In salt water, carbon fibre that touches aluminium makes the aluminium corrode. A prosthetic foot's carbon blade is clamped in an aluminium channel, and needs an insulating cover there. One piece goes on from the front and an identical one from behind.

Distances run down from the channel's closed upper end.

- Blade: 41 mm wide, 11 mm thick, upper end at 1 mm, with 5 mm corners.
- Two 8.7 mm holes through the blade, at 10 and 22 mm, for 6 mm steel screws. These must not touch the carbon either.
- Channel: 43.4 mm wide and 50 mm long, 12.6 mm deep between the clamping faces.
- The front clamping face starts to curve away at 43.5 mm. The blade presses there with 7.9 kN at body weight, and twice that in a stumble.
- Range: −40 to 40 °C.
- The year's need is 1,200 pieces.
- The mould must be a plain two-part tool.

This thin layer sits in the main clamp, so it must not creep or swell in water. PPS with 40 % glass meets that and fills thin moulded walls.

The floor is 0.8 mm thick: 11 + 2 × 0.8 = 12.6 mm, which fills the channel's depth. A 0.9 mm rim wraps the blade's sides and top. It stands 5.45 mm above the floor, so the two pieces stop 0.1 mm apart and adhesive can close the seam.

Sleeves of 8.5 mm diameter line the screw holes, 0.1 mm clear all round, and keep the piece from sliding up the blade. Their bores, 6.8 mm at the narrowest, leave at least 0.4 mm round each screw. The room inside leaves 0.05 mm at each side of the blade for the bond, and so locates the piece sideways.

The rim, the sleeves' outsides and their bores have 0.5° of draft and all point one way, as a two-part tool needs. With straight bores, the sleeves would shrink onto their core pins and drag along the full 6.25 mm. So the bores open from 6.8 mm at the floor's outer face to 6.9 mm at the sleeves' ends, where the wall is still 0.75 mm thick. The floor ends 49.2 mm down, 5.7 mm past the start of the curve, so its lower edge and the gate there carry almost nothing.

The model, in FreeCAD:

```python
"""Shim, lying on its floor, whose outer face is at z = 0.

Heights on the blade run along y, and the channel's closed upper end is at y = -11.
"""

import math

import FreeCAD as App
import Part
from FreeCAD import Vector

FOOT_Z = -61
CHANNEL_TOP = -11
SCREW_Z = (-21, -33)
SHIM_T, SHIM_RIM, SHIM_DEPTH, SHIM_DRAFT, BOND = 0.8, 1, 5.45, 0.5, 0.05
SLEEVE_D = 8.5
SLEEVE_BORE = 6.8  # at the floor's outer face; it opens toward the sleeve's end, so that the sleeve comes off its core pin
SHIM_END_Z = -60.2  # 0.8 short of the channel's lower end, and past the start of the front face's curve, so that its edge and gate carry almost nothing
TANG_W = 41
TANG_R = 5
TANG_TOP = CHANNEL_TOP - SHIM_RIM
SCREWS = [(0, z) for z in SCREW_Z]


def tang_outline(z, top, bottom, play=0, corner=TANG_R):
    """The blade's upper end, or tang, from behind; the shim's outside and the room inside it share its shape."""
    x = TANG_W / 2 + play
    k = corner * (1 - math.sqrt(0.5))
    return Part.Wire([
        Part.LineSegment(Vector(-x, bottom, z), Vector(x, bottom, z)).toShape(),
        Part.LineSegment(Vector(x, bottom, z), Vector(x, top - corner, z)).toShape(),
        Part.Arc(Vector(x, top - corner, z), Vector(x - k, top - k, z), Vector(x - corner, top, z)).toShape(),
        Part.LineSegment(Vector(x - corner, top, z), Vector(-x + corner, top, z)).toShape(),
        Part.Arc(Vector(-x + corner, top, z), Vector(-x + k, top - k, z), Vector(-x, top - corner, z)).toShape(),
        Part.LineSegment(Vector(-x, top - corner, z), Vector(-x, bottom, z)).toShape(),
    ])


def drafted_tang(z, height, top, bottom, play, corner, draft):
    """The tang's shape raised from z, narrowing upward with a positive draft and widening with a negative one."""
    d = height * math.tan(math.radians(draft))
    lower = tang_outline(z, top, bottom, play, corner)
    upper = tang_outline(z + height, top - d, bottom + d, play - d, corner - d)
    return Part.makeLoft([lower, upper], True, True)


height = SHIM_T + SHIM_DEPTH
slope = math.tan(math.radians(SHIM_DRAFT))

shim = drafted_tang(0, height, CHANNEL_TOP, SHIM_END_Z, SHIM_RIM, TANG_R + SHIM_RIM, SHIM_DRAFT)
room = drafted_tang(SHIM_T, SHIM_DEPTH, TANG_TOP + BOND, FOOT_Z - SHIM_DEPTH, BOND, TANG_R + BOND, -SHIM_DRAFT)
shim = shim.cut(room)

sleeves = [
    Part.makeCone(SLEEVE_D / 2, SLEEVE_D / 2 - SHIM_DEPTH * slope, SHIM_DEPTH, Vector(x, y, SHIM_T))
    for x, y in SCREWS
]
shim = shim.multiFuse(sleeves).removeSplitter()

for x, y in SCREWS:
    shim = shim.cut(Part.makeCone(SLEEVE_BORE / 2, SLEEVE_BORE / 2 + height * slope, height, Vector(x, y, 0)))

result = shim
Part.show(result)
```
